Two reduction stages in the closed gear case of a small rover each need a wheel that turns three times slower than its pinion; with one rover built a year, that makes two. The driving pinion has 17 teeth of module 0.5 and 20 degrees, is at least 5.5 wide and runs 17 mm from this wheel's axis, and the wheel in turn carries the next pinion on a brass hub 6.58 across and 5 long, through which all its torque leaves. The harder-worked wheel sees 0.29 N m when the motor stalls; the faster one turns at about 2,700 rpm.

A ratio of 3 on 17 teeth gives 51, and 0.5 × (17 + 51) / 2 matches the 17 mm centres. At stall the teeth carry 0.29 / 0.01275 = 23 N. With a face of 5 mm and a form factor of about 0.41, that bends them with 23 / (5 × 0.5 × 0.41) = 22 MPa, well within what acetal stands. Acetal also runs quietly on metal pinions.

Two wheels don't pay for a mould, so each is hobbed on its bore from a turned blank. The same wheel serves both stages.

The bore is 6.5 mm, 0.08 under the hub, so the pinion is pressed in and needs no key. A 0.3 mm chamfer at each mouth starts the press. Each tooth is thinned by 0.05 mm for backlash. The disc is plain, as wide as the hub is long.

The part in CadQuery (millimetres):

```python
"""Gear wheel."""

from math import acos, cos, degrees, pi, radians, sin, tan
import cadquery as cq

SIDES = (-1, 1)  # the two flanks of a tooth
BACKLASH = 0.05  # off each tooth
GEARS = {
    "gear_wheel": (0.5, 51, 0, 5, 6.5),
}
GEAR_LEAD = 0.3  # chamfer at each mouth of a bore


def polar(length, angle):
    return length * cos(radians(angle)), length * sin(radians(angle))


def tooth_flanks(module, teeth, shift, backlash, turn=0):
    """Three points up the involute, from the root, of each flank of a 20 degree tooth."""
    pressure, pitch = radians(20), module * teeth / 2
    base, tip = pitch * cos(pressure), pitch + module * (1 + shift)
    root, involute = tip - 2.25 * module, lambda a: tan(a) - a
    thick = module * (pi / 2 + 2 * shift * tan(pressure)) - backlash
    half = lambda r: degrees(thick / (2 * pitch) + involute(pressure) - involute(acos(base / r)))
    return [[polar(r, turn + side * half(r)) for r in (root, (root + tip) / 2, tip)] for side in SIDES]


def gear_outline(name):
    module, teeth, shift = GEARS[name][:3]
    last = tooth_flanks(module, teeth, shift, BACKLASH, -360 / teeth)
    outline = cq.Workplane("XY").moveTo(*last[1][0])
    for k in range(teeth):
        right, left = tooth_flanks(module, teeth, shift, BACKLASH, k * 360 / teeth)
        outline = (
            outline.lineTo(*right[0])
            .threePointArc(right[1], right[2])
            .lineTo(*left[2])
            .threePointArc(left[1], left[0])
        )
    return outline.close()


def gear(name):
    """The teeth stand on z = 0."""
    width, hole = GEARS[name][3:]
    return (
        gear_outline(name)
        .extrude(width)
        .faces(">Z")
        .workplane(origin=(0, 0, 0))
        .hole(hole)
        .edges("%CIRCLE")
        .edges(cq.selectors.BoxSelector((-1, -1, -1), (1, 1, width + 1)))
        .chamfer(GEAR_LEAD)
    )


name = "gear_wheel"

result = gear(name)
```
